Back cover for the robot's battery body, opened whenever the cells are changed. Zero is the middle of the body's rear opening, level with its underside; x goes right, y up, z back.

- Body: 43 wide, 65 high. Its edge lies at z = 0 up to y = 54, then runs forward to z = -10 at the top. Walls are 1.5.
- Right wall: two slots, 7.2 high, at y = 11 and 36.5, from z = -4.05 to -2.13.
- Left: a boss for a 2.3 mm screw at x = -16.8, y = 28, face at z = 0.
- Cell holder: 26 wide, from y = 2.5 to 55.5, back at z = -0.2. With its cells it weighs 55 g and must not rattle.
- The battery lead's plug, 7.3 × 5.7, must pass out near the top left.

The screw must stay with the cover; a 4.5 × 0.5 washer grips its thread. 50,000 a year.

One screw is quick for changing cells, so the other edge has to hold itself. Two tongues, 1.5 mm thick and 6.6 mm high, hook into the slots in the right wall; the cover tilts in and swings shut. Four lips reach inside the body's walls and locate it.

The screw's head sits in a well on 1.9 mm of plastic. Under it a recess of 4.7 × 0.5 mm takes the washer, so the screw turns freely but cannot fall out.

Two upright ribs end 0.05 mm behind the cell holder and keep it from moving back, and a third stops it from rising. A window of 8.8 × 7 mm lets the plug through.

The cover is an ABS shell with 1.5 mm walls. Its parting face steps along the seam, and two slides clear the gaps behind the tongues.

The model, in build123d:

```python
"""Cover. x and z are the brief's, but y = 0 lies 2 mm below the body's underside."""

from build123d import *

CUT, KEEP = Mode.SUBTRACT, Mode.INTERSECT
WALL = 1.5
DRAFT, FIT_DRAFT = 1.0, 0.6
RUN = 0.2  # play of a running fit, on the diameter
CLEAR = 2.6
HEAD_ROOM = 5.2
WELL = 7.4
BODY_BACK = 124
BODY_BOTTOM = 2
BODY_TOP = 67
BODY_W = 21.5
COVER_SCREW = (30, 16.8)
LIPS_B, LIP, TONGUE, TONGUE_Z = (13, 38.5), 10, 6.6, (-2.25, -3.75)  # opposite its screw, two tongues hook the cover into the body's right wall
PACK, PACK_A, PACK_B = (24.5, 26, 53), 99.3, 4.5  # holder for four AAA cells, two by two


def outline(*corners):
    """A polygon; a third number in a corner is its radius."""
    with BuildSketch() as sketch:
        with BuildLine():
            Polyline(*[c[:2] for c in corners], close=True)
        make_face()
        for c in corners:
            if len(c) > 2 and c[2]:
                fillet(sketch.vertices().sort_by_distance((c[0], c[1], 0))[0], c[2])
    return sketch.sketch


def rect(x0, x1, y0, y1, r=0):
    return outline((x0, y0, r), (x1, y0, r), (x1, y1, r), (x0, y1, r))


def disc(d, at=(0, 0)):
    with BuildSketch() as sketch:
        with Locations(at):
            Circle(d / 2)
    return sketch.sketch


def slot(width, start, end):
    with BuildSketch() as sketch:
        SlotCenterPoint(((start[0] + end[0]) / 2, (start[1] + end[1]) / 2), end, width)
    return sketch.sketch


def grown(shape, by):
    with BuildSketch() as sketch:
        add(shape)
        offset(amount=by)
    return sketch.sketch


def rise(sketch, z0, z1, slope=DRAFT, mode=Mode.ADD, round=0, bevel=0, on=Plane.XY):
    """Extrudes the sketch from z0 to z1, narrowing by the slope; round or bevel breaks the far edge."""
    way = on.z_dir * (1 if z1 > z0 else -1)
    axis = Axis((0, 0, 0), way)
    with BuildPart(mode=Mode.PRIVATE) as feature:
        extrude(on.offset(z0) * sketch, abs(z1 - z0), dir=way, clean=False)
        if slope:
            draft(feature.faces().sort_by(axis)[1:-1], Plane(on.offset(z0).origin, z_dir=way), slope)
        if round:
            fillet(feature.faces().sort_by(axis)[-1].edges(), round)
        if bevel:
            chamfer(feature.faces().sort_by(axis)[-1].edges(), bevel)
    add(feature.part, mode=mode)


def hole(d, at, z0, z1, slope=FIT_DRAFT, on=Plane.XY):
    """A cored hole with its mouth at z0."""
    rise(disc(d, at), z0, z1, slope, CUT, on=on)


COVER_SEAM = [(-5, 0), (56, 0), (68.1, -11), (80, -11), (80, -30), (-5, -30)]  # y, and z behind the body
COVER_SEAT, KEEPER_D, KEEPER_T = 2.4, 4.5, 0.5  # a fibre washer on its thread keeps the cover's screw captive

face = rect(-BODY_W + 0.3, BODY_W - 0.3, BODY_BOTTOM + 0.2, BODY_TOP + 0.3, 2.5)
b, w = COVER_SCREW
with BuildPart() as cover:
    rise(face, -11, 7, FIT_DRAFT)
    with BuildPart(mode=CUT):
        rise(grown(face, -WALL), -11, 7, FIT_DRAFT)
        rise(outline((0, -12), (0, 1.2), (60.4, 4.6, 1.5), (66.5, -12)), -25, 25, 0, KEEP, on=Plane.YZ)
    rise(outline(*COVER_SEAM), -25, 25, 0, CUT, on=Plane.YZ)
    for way in (-1, 1):
        for middle in LIPS_B:  # lips that locate it in the body, and ribs that hold the cells' holder
            rise(rect(way * 18.1, way * 19.9, middle - LIP / 2, middle + LIP / 2), 7, TONGUE_Z[way > 0], FIT_DRAFT)
        rise(rect(way * 11.4, way * 12.7, 12, 52), 7, PACK_A + PACK[0] - BODY_BACK + 0.05, FIT_DRAFT)
    rise(rect(-4, 4, PACK_B + PACK[2] + 0.1, PACK_B + PACK[2] + 1.6), 7, -4, FIT_DRAFT)
    for middle in LIPS_B:
        rise(rect(19, BODY_W - 0.4, middle - TONGUE / 2, middle + TONGUE / 2, 0.5), *TONGUE_Z, 0)
    rise(slot(WELL - 0.4, (-w, b), (-w - 0.5, b)), 7, 0, FIT_DRAFT)
    rise(outline((0, -12), (0, 2.7), (61.5, 6.2, 3), (67.4, -10), (67.4, -12)), -25, 25, 0, KEEP, on=Plane.YZ)
    hole(HEAD_ROOM - 0.3, (-w, b), 6, COVER_SEAT)
    hole(CLEAR, (-w, b), 0, COVER_SEAT, 0)
    hole(KEEPER_D + RUN, (-w, b), 0, KEEPER_T, 0)
    rise(rect(-17.8, -9, 52.7, 59.7, 0.8), 7, 3, 0, CUT)  # window for the battery's lead, 1.5 wider and 1.3 higher than its plug

result = cover.part
```
